An air conditioner draws 5.3 m³/s down through an opening in its top, 645 mm from front to back. Eight pleated filters, each 495 x 495 x 95 mm and 1 kg, must stand in that opening and lift out upwards by hand. A flat layer holds only four, which is too few.

Design the support for four of them; two identical supports face each other across the opening's middle line. Vertical end plates stand 2,005 mm apart, and the support is welded between them. Its top edge is welded to the frame at the front or rear of the opening, at the level I use as datum. The cooling coil begins 520 mm below that. Air must not slip past the filters. The air is dry and at room temperature. Quantity: 2,000 a year.

Two supports facing each other make a V, and the angle follows from the room. Each has half the opening, 322 mm. At 67° the ledge takes 88 mm of that, the 535 mm slope 209, and a level flange for welding the last 25. At 60° the ledge and slope alone would need 351 mm. The V is 493 mm deep, clear of the coil.

The piece is one 1 mm DC01 sheet, 2,005 mm long, laser cut and folded twice at 3 mm inside radius. The lower fold makes a 96 mm ledge, square to the slope, on which the 95 mm filters stand. The two ledges meet at the middle and close the bottom of the V.

Four windows, 455 mm wide and 465 mm high at 495 mm pitch, leave a land behind each filter's edges: 15 mm at top and bottom, and at least 7.5 mm at the sides, wherever the filters stand. The airflow presses the filter onto that land, which seals it without clips. The width and pitch follow from the filters' play, as nothing keeps them evenly spaced: four filters take 1,980 of the 2,005 mm, and if all are pushed to one end, windows 465 mm wide at 499 mm pitch would bare a slot of 3.5 x 465 mm at the last filter, which lets air past. Powder coat follows welding.

The part in FreeCAD (millimetres):

```python
"""Filter rack. One side of the V: a ledge, the slope that the air presses the filters on, and a flange.

Drawn with the slope level and the origin at the lower fold, at mid-length. In place the piece is turned
67 degrees about x, and that fold lies 493 mm below the brief's datum.
"""

import math
import FreeCAD as App
import Part
from FreeCAD import Vector

W = 2490
D = 889
SKIN = 1
PANEL = 26
EDGE_R = 3
NARROW = 25
BAY_W = 330  # compressor bay, between its posts
BULKHEAD_X = PANEL + 2 * NARROW + BAY_W
POST_X = (PANEL + NARROW / 2, BULKHEAD_X - NARROW / 2, BULKHEAD_X + SKIN + NARROW / 2, W - PANEL - NARROW / 2)
MAIN_W = POST_X[3] - POST_X[2] - NARROW
BOX_Y = 193
FILTER, FILTERS, RACK_L, RACK_SLOPE = (495, 495, 95), 4, 535, 67  # 20 x 20 x 4 in nominal, four on each side of a V
RACK_SIN, RACK_COS = math.sin(math.radians(RACK_SLOPE)), math.cos(math.radians(RACK_SLOPE))
RACK_W, RACK_FOOT = D - PANEL - NARROW - BOX_Y, (SKIN * RACK_COS + (FILTER[2] + 1) * RACK_SIN, -RACK_L * RACK_SIN)
FILTER_ROW = [((k - (FILTERS - 1) / 2) * FILTER[0], FILTER[1] / 2) for k in range(FILTERS)]

flange = RACK_W / 2 - RACK_FOOT[0] - RACK_L * RACK_COS
tip = (RACK_L + flange * RACK_COS, -flange * RACK_SIN)
under_bend = RACK_L - SKIN * math.tan(math.radians(RACK_SLOPE / 2))

length = MAIN_W - 2 * SKIN
profile = [
    (0, FILTER[2] + 1),
    (0, 0),
    (RACK_L, 0),
    tip,
    (tip[0] - SKIN * RACK_SIN, tip[1] - SKIN * RACK_COS),
    (under_bend, -SKIN),
    (-SKIN, -SKIN),
    (-SKIN, FILTER[2] + 1),
]
points = [Vector(-length / 2, y, z) for y, z in profile]
rack = Part.Face(Part.makePolygon(points + points[:1])).extrude(Vector(length, 0, 0))

# bends: inside radius, then outside radius
for y, z, radius in [
    (0, 0, EDGE_R),
    (-SKIN, -SKIN, EDGE_R + SKIN),
    (under_bend, -SKIN, EDGE_R),
    (RACK_L, 0, EDGE_R + SKIN),
]:
    fold = min(rack.Edges, key=lambda e: e.CenterOfMass.distanceToPoint(Vector(0, y, z)))
    rack = rack.makeFillet(radius, [fold])

# narrow enough that the filters cover them even when all are pushed to one end
open_x, open_y = FILTER[0] - 40, FILTER[1] - 30
openings = [
    Part.makeBox(open_x, open_y, 2 * SKIN, Vector(x - open_x / 2, y - open_y / 2, -SKIN))
    for x, y in FILTER_ROW
]

result = rack.cut(openings)
Part.show(result)
```
